To turn a robot's head, a small servo drives the neck's aluminium gear, which has 60 teeth of module 1 with a 20° pressure angle and is 8 mm wide, and the gear on the servo is yours to design. The axes are 45 mm apart; the servo ends in a flat 20 mm horn with four M3 threads on a 14 mm circle and no centring spigot. At worst the neck takes 7 N m, it never turns faster than 60°/s, nobody will grease it, and the need is 500 a year.

A 45 mm distance at module 1 leaves 30 teeth for this side, so the neck gets twice the servo's torque. I use free-cutting brass: it turns and hobs cleanly, and it runs better dry against aluminium than aluminium would.

The neck's 7 N m at a 30 mm pitch radius makes 233 N on a tooth. Over the full 8 mm width that is 233 / (8 × 1 × 0.36) = 81 MPa at its root, fair for brass, and the speed is low.

The blank is turned with a 6 mm bore, which holds it true for hobbing. Four 3.4 mm holes bolt it to the horn. As nothing else centres it, it can sit 0.2 mm off. That would close the mesh by 2 × 0.2 × tan 20° = 0.15 mm, so I cut the teeth 0.15 mm thin.

The model, in CadQuery:

```python
"""Pan pinion."""

import math
import cadquery as cq

PINION_TEETH = 30
MODULE = 1
GEAR_W = 8
PINION_BORE = 6
HORN_PCD = 14
CLEAR = {3: 3.4, 4: 4.5, 5: 5.5, 6: 6.6, 10: 11}  # ISO 273 medium


def sin(angle):
    return math.sin(math.radians(angle))


def cos(angle):
    return math.cos(math.radians(angle))


def polar(r, angle):
    return r * cos(angle), r * sin(angle)


BACKLASH = 0.15


def gear_outline(teeth):
    """Involute teeth at 20 degrees, one of them on +x."""
    pitch = MODULE * teeth / 2
    base, tip, root = pitch * cos(20), pitch + MODULE, pitch - 1.25 * MODULE
    involute = lambda r: math.degrees(math.sqrt((r / base) ** 2 - 1) - math.acos(base / r))
    half = lambda r: 90 / teeth - math.degrees(BACKLASH / 2 / pitch) + involute(pitch) - involute(max(r, base))
    outline = cq.Workplane("XY").moveTo(*polar(root, -half(root)))
    for k in range(teeth):
        middle, step = 360 * k / teeth, 360 / teeth
        up, down = ([polar(r, middle + s * half(r)) for r in (root, pitch, tip)] for s in (-1, 1))
        outline = (
            outline.threePointArc(up[1], up[2])
            .lineTo(*down[2])
            .threePointArc(down[1], down[0])
            .lineTo(*polar(root, middle + step - half(root)))
        )
    return outline.close()


HORN_HOLES = [polar(HORN_PCD / 2, 90 * k) for k in range(4)]


def make_pan_pinion():
    return (
        gear_outline(PINION_TEETH)
        .pushPoints([(0, 0)])
        .circle(PINION_BORE / 2)
        .pushPoints(HORN_HOLES)
        .circle(CLEAR[3] / 2)
        .extrude(GEAR_W)
    )


result = make_pan_pinion()
```
